Two 1.5 mm² leads at 230 V feed the barrel heater of a handheld plastic welding extruder, and this bush keeps them off the metal edges where they pass through an earthed collar and the barrel's flange. From the collar's front face rearward, the way is a 6 mm hole through 3 mm of aluminium, then a 7 mm hole on the same axis through 6 mm of steel; in front, a sheet-metal cover over the leads ends 4.5 mm short of the collar. The heater runs at up to 260 °C, though the flange lies behind a thin neck and stays cooler, the bush must not creep forward when the leads are pulled, and 3,000 are needed a year.

This bush has to insulate mains leads in a warm place and stay put. PTFE does the first: it insulates well and stands about 260 °C, the heater's own limit. It doesn't melt into a mould like other plastics, so I turn it from rod.

The rear 6 mm is 7.06 mm across and presses into the flange's 7 mm hole. PTFE creeps, so I don't rely on that grip alone. The front is only 5.9 mm across, and the step between the two can't pass the collar's 6 mm hole, so a pull from the front leaves the bush where it is.

The 4.5 mm bore takes both leads side by side, 2.25 mm for each, and leaves a wall of 0.7 mm in the neck. The neck runs on 5 mm ahead of the collar, which brings it 0.5 mm under the sheet cover. The leads therefore go from cover to bush with no open gap. Small chamfers break the edges at that end.

CAD program (build123d, mm):

```python
"""Lead bush. Takes the heater's two leads from under the lead cover through collar and barrel flange; its shoulder is shut in behind the collar"""

from build123d import *

BARREL_FLANGE_T = 6
LEAD_BUSH_D = 7
LEAD_BUSH_NECK = 6
LEAD_BUSH_BORE = 4.5
LEAD_BUSH_NOSE = 5
COLLAR_WEB = 3
PRESS = 0.02


def half_section(*profile):
    """The sketch of a round piece, to be revolved about z; the profile's points are (diameter, z)."""
    return Face(Wire.make_polygon([(d / 2, 0, z) for d, z in profile]))


def stepped(*steps):
    """The half section of a shaft whose steps are (diameter, from z, to z)."""
    return half_section((0, steps[0][1]), *[(d, z) for d, *ends in steps for z in ends], (0, steps[-1][2]))


def rod(d, z0, z1, at=(0, 0)):
    return Solid.make_cylinder(d / 2, z1 - z0, Plane((*at, z0)))


def drill(d, z0, z1, *places):
    """Holes along z in the part that is being built."""
    add([rod(d, z0, z1, at) for at in places or [(0, 0)]], mode=Mode.SUBTRACT)


def rims(piece, *sizes):
    """The circular edges of a piece at each (diameter, z)."""
    circles = piece.edges().filter_by(GeomType.CIRCLE)
    return [edge for edge in circles if any(abs(2 * edge.radius - d) < 0.002 and abs(edge.arc_center.Z - z) < 0.002 for d, z in sizes)]


length, neck = COLLAR_WEB + BARREL_FLANGE_T, LEAD_BUSH_NECK - 0.1
with BuildPart() as bush:
    revolve(stepped((neck, -LEAD_BUSH_NOSE, COLLAR_WEB), (LEAD_BUSH_D + 3 * PRESS, COLLAR_WEB, length)), Axis.Z)
    drill(LEAD_BUSH_BORE, -LEAD_BUSH_NOSE, length)
    chamfer(rims(bush, (neck, -LEAD_BUSH_NOSE), (LEAD_BUSH_BORE, -LEAD_BUSH_NOSE)), 0.2)

result = bush.part
```
